- Holds a bare USB camera under a robot's wrist, looking where the tool picks. Datum: the wrist axis, x toward the tool, y in the viewing direction, z across, mm.
- Mounts between two wrist cheeks: inner faces at z ±16, outer faces at z ±19, lower edges at about y 10.6. Screws of 1.7 mm come from outside, through 1.9 mm holes in the cheeks, at x 23.9 and 31.1, y 7, and reach in to z ±11.8.
- A small servo fills the space between the cheeks out to z ±6.1. From x 33.5 on, the wrist's end wall closes that space; its chin reaches down to y 15.
- Camera board 22.5 (x) x 32 (z) x 1.2. Lens axis at x 32.8, front face at y 20.6. Lens holder 14 across, two M2 nuts at z ±10.5. The socket behind the board reaches back to y 14.6.
- A suction cup works in front, from x 50 on.
- Carries 7 g and the odd knock. The view must not shift.
- 200 a year.

The camera weighs only 7 g, so stiffness against knocks and easy mounting decide the shape. It is a resin print: a plate with two legs, printed on the plate with the legs upright.

Each leg ends in a 5 mm thick block inside a cheek. Two screws a side form their own thread in 1.45 mm pilots and get about 4 mm of grip. Two screws on each side keep the bracket from swinging freely, but alone they would let the view shift: the screws have 0.1 mm of play all round in the cheeks' holes and sit 3.6 mm from their middle, so a knock that overcomes their friction would tilt the bracket by up to 1.6° each way. That would move the view by 1.1 mm at 40 mm below the screws. So once the view is set and the screws are tight, the gap of about 0.25 mm between each leg's shoulder and the cheek's lower edge is filled with thick epoxy, on roughened faces. Thick epoxy doesn't creep in between block and cheek, so a thin blade can cut it again. Each joint is 11.6 mm long and at least 2 mm wide. At a cautious 5 N/mm² the two hold 2 x 5 x 2 x 11.6² / 6 = 450 N mm, which is a knock of 22 N at the lens's tip, 20 mm below them. Below the cheeks the legs step outward, flush with the cheeks' outer faces. That leaves 32.5 mm between them for the 32 mm board.

The plate is 2.4 mm thick and lies against the board's front. Its lens opening is a 14.3 mm slot, open toward the tool, so board and lens slide in from the front with the lens already fitted. This is done before the bracket goes on the wrist, as the camera's socket would strike the end wall's chin by 0.4 mm. Two M2 screws then fix the board. The plate ends at x 45, which leaves 5 mm to the suction cup.

The part in FreeCAD (millimetres):

```python
"""Camera bracket. The origin is on the wrist axis; x points toward the tool, y the way the camera looks, z across."""

import FreeCAD as App
import Part
from FreeCAD import Vector

HORN_FACE = 17
PILOT_DEPTH = 1
M2_HOLE = 2.4
BRACKET_PILOT = 1.45
LEAD_IN = 0.5
FORK_IN = HORN_FACE - PILOT_DEPTH
FORK_OUT = 19
WRIST_TIP_W = 21
BRACKET_X, BRACKET_LEG = 27.5, 11.6
BRACKET_SCREWS = [(BRACKET_X + s * 3.6, 7) for s in (1, -1)]
BRACKET_TOP, BRACKET_BLOCK, BRACKET_KNEE = 4, 5, 13.5  # the blocks inside the cheeks
BRACKET_PLATE, BRACKET_T, BRACKET_FRONT = 20.6, 2.4, 45
CAMERA_X = 32.8
CAMERA_W = 32
LENS_HOLDER_D = 14
CAMERA_NUT = 10.5

under, block, leg = WRIST_TIP_W / 2 + 0.35, FORK_IN - BRACKET_BLOCK, CAMERA_W / 2 + 0.25  # the gap under the cheeks is filled with epoxy once the view is set
back = BRACKET_X - BRACKET_LEG / 2

points = [(BRACKET_TOP, block), (BRACKET_KNEE, block), (BRACKET_KNEE + 2, leg), (BRACKET_PLATE, leg), (BRACKET_PLATE, FORK_OUT),
          (under, FORK_OUT), (under, FORK_IN), (BRACKET_TOP + LEAD_IN, FORK_IN), (BRACKET_TOP, FORK_IN - LEAD_IN)]
profile = Part.makePolygon([Vector(back, y, z) for y, z in points + points[:1]])
side = Part.Face(profile).extrude(Vector(BRACKET_LEG, 0, 0))
other_side = side.mirror(Vector(0, 0, 0), Vector(0, 0, 1))

plate = Part.makeBox(BRACKET_FRONT - back, BRACKET_T, 2 * FORK_OUT, Vector(back, BRACKET_PLATE, -FORK_OUT))
corners = [e for e in plate.Edges
           if abs(e.CenterOfMass.x - BRACKET_FRONT) < 1e-6 and abs(abs(e.CenterOfMass.z) - FORK_OUT) < 1e-6]
plate = plate.makeFillet(1, corners)

# the lens slides in from the front
r = LENS_HOLDER_D / 2 + 0.15
low, high = Vector(CAMERA_X, BRACKET_PLATE, -r), Vector(CAMERA_X, BRACKET_PLATE, r)
arc = Part.Arc(low, Vector(CAMERA_X - r, BRACKET_PLATE, 0), high).toShape()
sides = Part.makePolygon([high, high + Vector(BRACKET_FRONT, 0, 0), low + Vector(BRACKET_FRONT, 0, 0), low])
slot = Part.Face(Part.Wire([arc] + sides.Edges)).extrude(Vector(0, BRACKET_T, 0))
holes = [Part.makeCylinder(M2_HOLE / 2, BRACKET_T, Vector(CAMERA_X, BRACKET_PLATE, z), Vector(0, 1, 0))
         for z in (-CAMERA_NUT, CAMERA_NUT)]
plate = plate.cut([slot] + holes)

bracket = plate.fuse([side, other_side]).removeSplitter()
screws = [Part.makeCylinder(BRACKET_PILOT / 2, 2 * FORK_IN, Vector(x, y, -FORK_IN)) for x, y in BRACKET_SCREWS]

result = bracket.cut(screws)
Part.show(result)
```
